Below a robot's forearm a fork carries the wrist, with a motor lying crosswise between its legs. Cover that motor and the fork's root. The cover must come off without dismantling the arm.

Datum: the forearm's axis, at the top of the fork's web. The web is 8 mm thick and 36 mm wide. Each side face has two M3 tapped holes, 4 mm down and 16 mm either side of the axis. The forearm's skin, 46 mm in radius, ends 25 mm above the datum and turns relative to the fork. The forearm's link turns with it, inside the cover: it reaches 41.6 mm from the axis, and down to 5 mm above the datum. The motor's axis is 36 mm down, its flange 54 mm across; the motor slides up to 0.6 mm up or down from there to tension the wrist's belt. The legs start 32 mm from the axis and are 56 mm wide; rounded covers 63 mm wide go over them later. The wrist sweeps a 43 mm radius about an axis 111 mm down.

No load but knocks. Each arm needs its cover in two pieces at most: 400 pieces a year.

I split the cover down the middle, so that each half comes on from the side and both are the same piece turned half a turn. A gap of 0.3 mm stays between them.

The upper part is a round cuff of 45 mm radius, 1 mm inside the forearm's skin, and it stops 0.8 mm short of that skin so the forearm can turn. Its wall leaves 0.9 mm round the forearm's link. Its lower edge is rounded at 8 mm. Below it, a barrel of 31.2 mm radius follows the motor between the legs. With a 2.5 mm wall, that leaves 1.7 mm round the 54 mm flange, and 1.1 mm under it when the motor is slid fully down. It ends 67.2 mm down, just above the wrist's sweep. The sides are cut away where the legs pass.

Inside, two bosses reach the web's side face, and M3 screws sit deep in them on a 4 mm floor.

Cuff, barrel and deep bosses in one thin piece suit sintered PA12, smoothed and painted. A mould would need no slides, as every face draws along the screws, only some draft. My guess is 5,000 euros for a simple mould and 10 euros saved on each piece, so 500 pieces, or fifteen months, would pay for it. Print the first year's pieces, and have a mould quoted once the shape has settled.

The model, in FreeCAD:

```python
"""Cuff shell, the half on the +x side. z runs up the forearm's axis, and the brief's datum lies at z = -350. The motor lies along y."""

import FreeCAD as App
import Part
from FreeCAD import Vector

WALL = 2.5                                    # printed shells
CLEAR = {2: 2.4, 2.5: 2.9, 2.9: 3.4, 3: 3.4, 4: 4.5, 5: 5.5, 6: 6.6, 10: 11}
COUNTERBORE = {2: 4.4, 2.5: 5.2, 2.9: 6.2, 3: 6.2, 4: 8, 5: 9.5}
BOSS_D = 9
FOREARM_Z = -325
CUFF_R = 45
CUFF_Z = -380
J5_Z = -350
J6_Z = -386
WRIST_Z = -461
OVAL_R = 31.5
OVAL_TOP = -369
FORK_Y = (32, 40)
FORK_WEB = 18
LEG = 8
CUFF_SCREW = 16


def oval(a, b, low, high, r):
    """An upright oval round centres at z = low and high, extruded from y = a to b."""
    edges = [
        Part.Arc(Vector(-r, a, low), Vector(0, a, low - r), Vector(r, a, low)).toShape(),
        Part.LineSegment(Vector(r, a, low), Vector(r, a, high)).toShape(),
        Part.Arc(Vector(r, a, high), Vector(0, a, high + r), Vector(-r, a, high)).toShape(),
        Part.LineSegment(Vector(-r, a, high), Vector(-r, a, low)).toShape(),
    ]
    return Part.Face(Part.Wire(edges)).extrude(Vector(0, b - a, 0))


def holes(a, b, d, points):
    """Cylinders from x = a to b at points (y, z)."""
    return [Part.makeCylinder(d / 2, b - a, Vector(a, y, z), Vector(1, 0, 0)) for y, z in points]


def cuff_skin(wall=0):
    bottom = CUFF_Z + wall
    top = FOREARM_Z - 0.8 + wall
    cup = Part.makeCylinder(CUFF_R - wall, top - bottom, Vector(0, 0, bottom))
    rim = [e for e in cup.Edges if abs(e.CenterOfMass.z - bottom) < 0.01]
    cup = cup.makeFillet(8 - wall, rim)
    reach = FORK_Y[0] - 0.4 + wall
    drum = oval(-reach, reach, J6_Z, OVAL_TOP, OVAL_R - 0.3 - wall)
    return cup.fuse(drum).removeSplitter()


WEB_MID = J5_Z - LEG / 2

posts = [(CUFF_SCREW, WEB_MID), (-CUFF_SCREW, WEB_MID)]
room = cuff_skin(WALL).cut(holes(FORK_WEB, 60, BOSS_D, posts))

p = cuff_skin().cut(room)
p = p.common(Part.makeBox(60 - 0.15, 200, 2000, Vector(0.15, -100, -1000)))
for s in (1, -1):
    p = p.cut(oval(s * (FORK_Y[0] - 0.5), s * 60, WRIST_Z, OVAL_TOP, OVAL_R - 2))
p = p.cut(holes(FORK_WEB, 60, CLEAR[3], posts))
p = p.cut(holes(FORK_WEB + 4, 60, COUNTERBORE[3], posts))

result = p.removeSplitter()
Part.show(result)
```
